This is the outer carrying disc of a track wheel, used on driven wheels and idlers alike, 800 a year. It lies against a toothed plate whose face is 4 mm from the belt's middle plane; the belt's guide lugs run 11.75 mm from that plane. The belt is 4.5 mm thick with its cords at half thickness, and must run round twelve teeth at a cord pitch of 25.08 mm. A hub pilot of 15.95 mm centres the disc. Four shoulder screws on a 24 mm circle hold it: shoulder 4 × 12 mm, head 7 mm, passing also through 5 mm of the toothed plate. The belt presses on the wheel with up to 80 N, in mud and grit.

The diameter follows from the belt. Twelve pitches of 25.08 mm make a cord circle of 12 × 25.08 / π = 95.8 mm; less one belt thickness, the rim is 91.3 mm.

The screws' 12 mm shoulders pass 5 mm of the toothed plate, so this disc is 7 mm thick. The shoulders then seat on the hub and the plastic is not clamped, so it cannot creep and loosen the screws. At 7 mm the disc also leaves 0.75 mm to the guide lugs.

I turn it from polyethylene bar, which does not rust and sheds mud, and drill four 4.1 mm holes for the shoulders. The 16 mm bore has a 0.5 mm lead-in on the side where the hub enters. The rim's edges are broken by 0.5 mm so they do not cut the belt. The part has no left or right.

The part in build123d (millimetres):

```python
"""Wheel. The outer disc, of drive wheel and idler alike; it lies against the sprocket on z = 0."""

import math
from build123d import *

BREAK = 0.5  # lead-in chamfers
WHEEL_D, WHEEL_T, WHEEL_BORE, WHEEL_PCD, WHEEL_EDGE = 91.3, 7, 16, 24, 0.5
WHEEL_HOLE = 4.1


def circle_of(diameter, count=4, start=45):
    turns = [math.radians(start + 360 * k / count) for k in range(count)]
    return [(diameter / 2 * math.cos(t), diameter / 2 * math.sin(t)) for t in turns]


def turned(profile):
    """The solid that the outline (radius, z) sweeps about z."""
    with BuildPart() as body:
        with BuildSketch(Plane.XZ):
            Polygon(*profile, align=None)
        revolve(axis=Axis.Z)
    return body.part


def wheel_plate(diameter, thickness, edge, bore):
    """A disc with broken edges; bore is its inside as (radius, z), from the face on z = 0, where the hub enters."""
    r = diameter / 2
    return turned([*reversed(bore), (r - edge, 0), (r, edge), (r, thickness - edge), (r - edge, thickness)])


def lead_in(diameter, z):
    return [(diameter / 2 + BREAK, z), (diameter / 2, z + BREAK)]


WHEEL_INSIDE = [*lead_in(WHEEL_BORE, 0), (WHEEL_BORE / 2, WHEEL_T)]

with BuildPart() as wheel:
    add(wheel_plate(WHEEL_D, WHEEL_T, WHEEL_EDGE, WHEEL_INSIDE))
    with Locations(*[(x, y, WHEEL_T) for x, y in circle_of(WHEEL_PCD)]):
        Hole(WHEEL_HOLE / 2)

result = wheel.part
```
